When a robot's lift is down, the arm's narrow foot stands where a wiper seal expects a thick mast. A cover, two pieces per robot, must fill the gap. Datum: arm axis, z 0 on the plate under the foot, mm.
- The plate and the mast below are Ø176. The wiper's 175 lip meets the cover at z 89.5 to 91.5 and slides over it whenever the lift moves.
- The foot: flange Ø149, 12 high, then a neck narrowing to Ø100 up to z 98.
- A joint of Ø120 turns above, its underside at z 101. Foot and joint are already in place when the cover goes on.
- The plate has M4 threads at radius 81, 30° each side of the x axis, on both sides.
- M6 screw heads, Ø10, at radius 81 and 45°, 135° and so on, must stay reachable from above.
- Only drips and the wiper's rub load it; 80 pieces a year.

The cover has to close round a foot that is already fitted, so it is a drum split into two equal halves. At 80 pieces a year, with thin walls and deep screw wells, powder-printed PA12 needs no mould.

The outside is 176 mm, in line with plate and mast, so that the wiper can slide from one to the next. But the 4.5 mm screw holes let a half sit up to 0.25 mm proud of the plate, where a sharp lower edge would catch the lip as the lift comes down: that edge has a 1 mm chamfer. The plate's own top edge is chamfered 1 mm, and there the lip springs back to radius 87.5 mm; on a proud half the cover's chamfer starts at 87.25 mm, so the lip meets a slope and no ledge. The wall is 2.5 mm and the drum 97 mm high, which puts the wiper on its straight part. A small collar rises to 99.5 mm round the neck. It stands under the turning joint's edge with 1.5 mm of air, so drips from the joint fall outside it.

Each half is held by two M4 screws at the bottom of tall, hollow columns that guide screw and key. Holes of 11 mm in the top give access to these and to the plate's M6 screws, and take plugs afterwards. Clearance for the M6 heads thins the wall locally to 1.7 mm, of which the chamfer leaves 0.7 mm at the very bottom; only the wiper's rub loads it there.

The columns are Ø12, to clear the foot: at Ø13 they would reach in to radius 74.5 mm, just where its Ø149 flange ends, and a print slightly over size would be held off its threads. Ø12 gives 0.5 mm of air and leaves 1.75 mm of wall round their 8.5 mm bore.

The model, in CadQuery:

```python
"""Foot shroud."""

import math
import cadquery as cq

MAST_D = 176
MAST_PCD = 162
ARM_PLATE_D = MAST_D
SHROUD_WALL, SHROUD_PCD, SHROUD_LUG, SHROUD_HOLE_D = 2.5, 162, 5, 11
SHOULDER_H = 163

STUB_D = 100
OUT_Z = -65
FOOT_H = SHOULDER_H + OUT_Z
CLEAR = {2.5: 2.9, 3: 3.4, 4: 4.5, 5: 5.5, 6: 6.6, 8: 9}
CAP_HEAD = {2.5: (4.5, 2), 3: (5.5, 2.5), 4: (7, 3), 5: (8.5, 4), 6: (10, 5), 8: (13, 6)}  # ISO 4762: head, key


def polar(radius, angle):
    return (radius * math.cos(math.radians(angle)), radius * math.sin(math.radians(angle)))


def turned(corners):
    """Revolves a half section of corners (diameter, z) about z."""
    return cq.Workplane("XZ").polyline([(d / 2, z) for d, z in corners]).close().revolve(360, (0, 0), (0, 1))


def discs(d, spots, z0, z1):
    return cq.Workplane("XY", origin=(0, 0, z0)).pushPoints(spots).circle(d / 2).extrude(z1 - z0)


SHROUD_H = FOOT_H - 1
SHROUD_SPOTS = [polar(SHROUD_PCD / 2, angle) for angle in (-30, 30)]
PLATE_SPOTS = [polar(MAST_PCD / 2, angle) for angle in (-45, 45)]


def make_foot_shroud():
    """Half a drum that fills the wiper when the lift is down; its collar stands under the base joint's edge."""
    height, wall, neck = SHROUD_H, SHROUD_WALL, STUB_D + 1
    rim = 0.5
    shroud = turned([(ARM_PLATE_D - 2 * wall, 0), (ARM_PLATE_D, 0), (ARM_PLATE_D, height - rim), (ARM_PLATE_D - 2 * rim, height),
                     (neck + 2 * wall, height), (neck + 2 * wall, height + wall), (neck, height + wall),
                     (neck, height - wall), (ARM_PLATE_D - 2 * wall, height - wall)])
    half = cq.Workplane("XY").box(ARM_PLATE_D, 2 * ARM_PLATE_D, 2 * height, centered=(False, True, False))
    return (
        shroud
        .union(discs(SHROUD_HOLE_D + 1, SHROUD_SPOTS, 0, height - 1))  # 0.5 clear of the foot's flange
        # A 1 mm chamfer below, so that a half that sits proud doesn't catch the wiper
        .cut(turned([(ARM_PLATE_D - 4, -1), (ARM_PLATE_D + 2, -1), (ARM_PLATE_D + 2, 2)]))
        .cut(discs(CAP_HEAD[4][0] + 1.5, SHROUD_SPOTS, SHROUD_LUG, height))
        .cut(discs(CLEAR[4], SHROUD_SPOTS, 0, SHROUD_LUG))
        .cut(discs(CAP_HEAD[6][0] + 0.6, PLATE_SPOTS, 0, height))
        # Over its own screws and over the arm plate's; each takes a plug
        .cut(discs(SHROUD_HOLE_D, SHROUD_SPOTS + PLATE_SPOTS, height - wall, height))
        .intersect(half)
    )


result = make_foot_shroud()
```
